The elbow motor and reducer of a robot arm hang from the outer arm's casting by this part, one on each side of it. Depths count downward from the casting's seat, a recess 102 mm in diameter and 13 deep with eight M4 threads on 91 mm and, on the same circle midway between two of them, a 4 mm dowel hanging from it; on that side the motor brings a 50 mm pilot and four M5 screws on 70 mm, while below, the reducer wants its face at 14 mm, a 70 mm pilot, twelve M3 screws on 62 mm and a clocking pin between two of them; its face brings a 52 x 1.5 mm O-ring, which lies inside the screws. The lower arm swings past at 18 mm, the motor lifts out with a cam just under 50 mm across, and no grease may leak. Expect 56 N m of torque and 42 N m of tilting, for 300 robots a year.

One plain disc can do this, because the cam passes the motor's own pilot bore and the motor can sit directly on the part. It is turned from 6061-T6, drilled, tapped and anodised black. At 56 N m each M4 screw carries about 150 N, and so does each M3.

The disc fills the 102 mm recess and is 17 mm thick, so it stands 4 mm out of the casting and clears the lower arm by 1 mm. A 70 mm pilot, 3 mm deep, centres the reducer; the 50 mm bore centres the motor, with a rebate for an O-ring at its edge.

The M5 threads are blind, because through holes would cut the wall of the 70 mm pilot, and sit at 45°, midway between reducer screws, with 4 mm of metal to the nearest counterbore. The motor's O-ring and the reducer's keep the grease in; both lie inside the screws, so the M3 holes can go right through. The dowel's hole is also blind, 8 mm deep: its floor keeps the hanging pin from dropping out.

The model, in build123d:

```python
"""Elbow adapter; z = 0 is its face on the casting's seat, and z counts downward in the robot, so the reducer's side is drawn on top."""

import math
from types import SimpleNamespace as Sizes
from build123d import *

PITCH = {3: 0.5, 4: 0.7, 5: 0.8, 8: 1.25, 12: 1.75}  # ISO metric coarse
TAP_DRILL = {3: 2.5, 4: 3.3, 5: 4.2, 8: 6.8, 12: 10.2}
CLEARANCE = {3: 3.4, 4: 4.5, 5: 5.5, 8: 9}
COUNTERBORE = {3: 6, 4: 8, 5: 9.5}
SINK = 0.5  # of a cap screw's head under the face
RUN_OUT = 2.5  # pitches of tap drill under a blind thread
RIM_FIT = 0.12
LEAD_IN = 0.5
DOWEL = 4
DOWEL_DEPTH = (6, 8)
FRAME_60 = dict(frame=60, flange=8, corner=80, pilot=50, pilot_height=3, circle=70, screw=5, shaft=14, shaft_length=30,
                collar=17, collar_height=4, magnets=32, encoder=22, plug=(13, 14, 18))
ELBOW_MOTOR = Sizes(body=51, brake=0, sealed=True, **FRAME_60)  # 200 W
ELBOW = Sizes(ratio=50, case=90, length=29, spline=70, cup=50, race=66, roller=3, input_circle=62, input_screw=3,
              output_circle=80, output_screw=4, input_seal=52, output_seal=70, bore=FRAME_60["pilot"], motor_flange=0,
              adapter=102, rim=17, neck=None, adapter_circle=91, adapter_screw=4, adapter_screws=8, adapter_start=0, adapter_dowel=67.5,
              blind_dowel=True)  # its dowel hangs from the frame, and is captive over the floor of the adapter's hole
MOTOR_FLANGE_CIRCLE = 82
MOTOR_FLANGE_SCREW = 4
MOTOR_FLANGE_THREAD = 9
SEAL_LEAD_IN = 1.5
MOTOR_FLANGE_START, MOTOR_TURN = 30, 15  # like the four sizes above, only for a motor that sits on a flange of its own; this one doesn't
INPUT_SCREWS = 12
INPUT_PIN_ANGLE = 180 / INPUT_SCREWS
MOTOR_THREAD = 9.5
CORD_GROOVE = (2, 1.2)
ADAPTER_HEIGHT, GEAR_Z = 17, 14  # both count from the face on the casting's seat


def sin(degrees):
    return math.sin(math.radians(degrees))


def cos(degrees):
    return math.cos(math.radians(degrees))


def ring(diameter, count, start=0.0, x=0.0):
    return [(x + diameter / 2 * cos(start + 360 * k / count), diameter / 2 * sin(start + 360 * k / count)) for k in range(count)]


def motor_holes(motor):
    return ring(motor.circle, 4, 45)


def motor_flange_holes(turn=0.0):
    return ring(MOTOR_FLANGE_CIRCLE, 4, MOTOR_FLANGE_START + turn)


def input_holes(gear):
    return ring(gear.input_circle, INPUT_SCREWS)


def adapter_holes(gear):
    return ring(gear.adapter_circle, gear.adapter_screws, gear.adapter_start)


def input_dowel(gear):
    return ring(gear.input_circle, 1, INPUT_PIN_ANGLE)


def adapter_dowel(gear):
    return ring(gear.adapter_circle, 1, gear.adapter_dowel)


def mirrored(points):
    """The same points, seen from the other face."""
    return [(x, -y) for x, y in points]


UNDER_FACE = (Align.CENTER, Align.CENTER, Align.MAX)


def top(z):
    """A face at height z that looks up."""
    return Plane.XY.offset(z)


def under(z):
    """A face at height z that looks down."""
    return Plane((0, 0, z), x_dir=(1, 0, 0), z_dir=(0, 0, -1))


def holes(face, points, diameter, depth, lead_in=0.0):
    with Locations(face), Locations(*points):
        Cylinder(diameter / 2, depth, align=UNDER_FACE, mode=Mode.SUBTRACT)
        if lead_in:
            Cone(diameter / 2 - lead_in, diameter / 2 + lead_in, 2 * lead_in, align=UNDER_FACE, mode=Mode.SUBTRACT)


def blind_threads(face, points, size, depth):
    holes(face, points, size, depth)
    holes(face, points, TAP_DRILL[size], depth + RUN_OUT * PITCH[size])


def counterbores(face, points, size, depth):
    holes(face, points, CLEARANCE[size], depth)
    holes(face, points, COUNTERBORE[size], size + SINK)


def half_section(*points):
    """Half the section of a round piece, from (diameter, z) corners."""
    with BuildSketch(Plane.XZ) as section:
        Polygon(*[(d / 2, z) for d, z in points], align=None)
    return section.sketch


def adapter_rim(gear):
    """The adapter's outside, from the reducer's side to the motor's."""
    d, neck = gear.adapter - RIM_FIT, [(gear.neck, ADAPTER_HEIGHT), (gear.neck, gear.rim)] if gear.neck else []
    return [*neck, (d - 2 * LEAD_IN, gear.rim), (d, gear.rim - LEAD_IN), (d, LEAD_IN), (d - 2 * LEAD_IN, 0)]


def adapter_gear_side(gear):
    """Pilots for the circular spline, and for the motor or its flange; the wave generator passes the second."""
    return [(gear.spline + 2 * LEAD_IN, ADAPTER_HEIGHT), (gear.spline, ADAPTER_HEIGHT - LEAD_IN), (gear.spline, GEAR_Z), (gear.bore, GEAR_Z)]


def motor_seat():
    """Rebate for the O-ring round a 60 frame servo motor's pilot, and the lead-in under it."""
    pilot, (width, depth) = FRAME_60["pilot"], CORD_GROOVE
    return [(pilot + 2 * width, 0), (pilot + 2 * width, depth), (pilot + 0.6, depth), (pilot, depth + 0.3)]


def adapter_motor_side(gear):
    """The lead-in for the motor flange's O-ring, or the seat of the motor itself."""
    return [(gear.bore + 2 * LEAD_IN, 0), (gear.bore, SEAL_LEAD_IN)] if gear.motor_flange else motor_seat()


def adapter_threads(gear, motor):
    """Places, size and depth of the threads that hold the motor or its flange."""
    if gear.motor_flange:
        return mirrored(motor_flange_holes(MOTOR_TURN)), MOTOR_FLANGE_SCREW, MOTOR_FLANGE_THREAD
    return motor_holes(motor), motor.screw, MOTOR_THREAD


gear = ELBOW
motor = ELBOW_MOTOR

with BuildPart() as flange:
    revolve(half_section(*adapter_rim(gear), *adapter_motor_side(gear), *adapter_gear_side(gear)[::-1]), Axis.Z)
    counterbores(top(gear.rim), adapter_holes(gear), gear.adapter_screw, gear.rim)
    counterbores(under(0), input_holes(gear), gear.input_screw, GEAR_Z)
    blind_threads(under(0), *adapter_threads(gear, motor))
    holes(under(0), mirrored(adapter_dowel(gear)), DOWEL, DOWEL_DEPTH[1] if gear.blind_dowel else gear.rim)
    holes(top(GEAR_Z), input_dowel(gear), DOWEL, DOWEL_DEPTH[0])

result = flange.part
```
